Users of our plotter change pens themselves, so the clamp must take any pen from 8 to 14 mm across, upright, and keep each one centred from side to side. We build 2,000 machines a year with one clamp each.

Its back sits on a flat plate; take the middle of that back as datum. Two M3 screws come through the plate, 7.5 mm to either side at mid-height, and reach 5 mm into the clamp. An M5 thumb screw with 20 mm under its head comes from the front, on the centre line, and presses the pen back. Fingers tighten it to about 0.2 N m, which is some 200 N on the pen.

The pen writes with up to 2.5 N and must not tilt or creep. The clamp rides on a light, fast slide, so spare the grams.

A 90-degree V centres any round pen sideways, whatever its size. It opens into a bore of 14.4, so a 14 mm pen still passes. The shape is the same all the way up, so the clamp is sawn from an aluminium extrusion, 18 mm long. That length is what keeps the pen from tilting.

A ring wall of 2.2 mm closes the section round the pen. With 200 N across it, the side walls bend by about 0.18 × 200 × 8.3 = 300 N·mm, or 21 MPa on 2.2 x 18. Thicker walls would only add mass.

In front, a nose 10 wide reaches to 26 mm from the back and gives the M5 thread 6 mm of length. The 20 mm screw can then still reach the smallest pen, whose front lies at 12 mm. At the back a foot 22 wide and 9 deep carries the two M3 threads, 5.8 deep, in blind holes that stop short of the pen's bore.

The model, in build123d:

```python
"""Pen clamp."""

import math
from build123d import *

CLAMP_W = 22
CLAMP_H = 18
CLAMP_FOOT = 9
CLAMP_SCREWS = 15
CLAMP_THREAD = 5.8
PEN_ROOM, V_APEX, CLAMP_WALL, CLAMP_NOSE, CLAMP_NOSE_W = 14.4, 2.4, 2.2, 26, 10
THUMB_THREAD = 5


def corners(sketch, *points):
    """The vertices of a sketch at these points."""
    return [v for v in sketch.vertices() if any(math.dist((v.X, v.Y), p) < 1e-3 for p in points)]


def clamp_sketch():
    """The clamp's section, back on y = 0: pens of 8 to 14 lie in a V."""
    centre, flank = V_APEX + PEN_ROOM / math.sqrt(2), PEN_ROOM / 2 / math.sqrt(2)
    with BuildSketch() as section:
        Rectangle(CLAMP_W, CLAMP_FOOT, align=(Align.CENTER, Align.MIN))
        Rectangle(CLAMP_NOSE_W, CLAMP_NOSE, align=(Align.CENTER, Align.MIN))
        with Locations((0, centre)):
            Circle(PEN_ROOM / 2 + CLAMP_WALL)
        fillet(section.vertices(), 0.8)
        with Locations((0, centre)):
            Circle(PEN_ROOM / 2, mode=Mode.SUBTRACT)
        Polygon((0, V_APEX), (flank, V_APEX + flank), (0, centre), (-flank, V_APEX + flank), align=None, mode=Mode.SUBTRACT)
        fillet(corners(section, (0, V_APEX)), 1)
    return section.sketch


section = clamp_sketch()
with BuildPart() as clamp:
    extrude(section, CLAMP_H / 2, both=True)
    with Locations(Plane((0, CLAMP_NOSE, 0), z_dir=(0, 1, 0))):
        Hole(THUMB_THREAD / 2, CLAMP_NOSE / 2)
    with Locations(Plane.XZ), GridLocations(CLAMP_SCREWS, 0, 2, 1):
        Hole(3 / 2, CLAMP_THREAD)
        Hole(2.5 / 2, CLAMP_THREAD + 1.2)

result = clamp.part
```
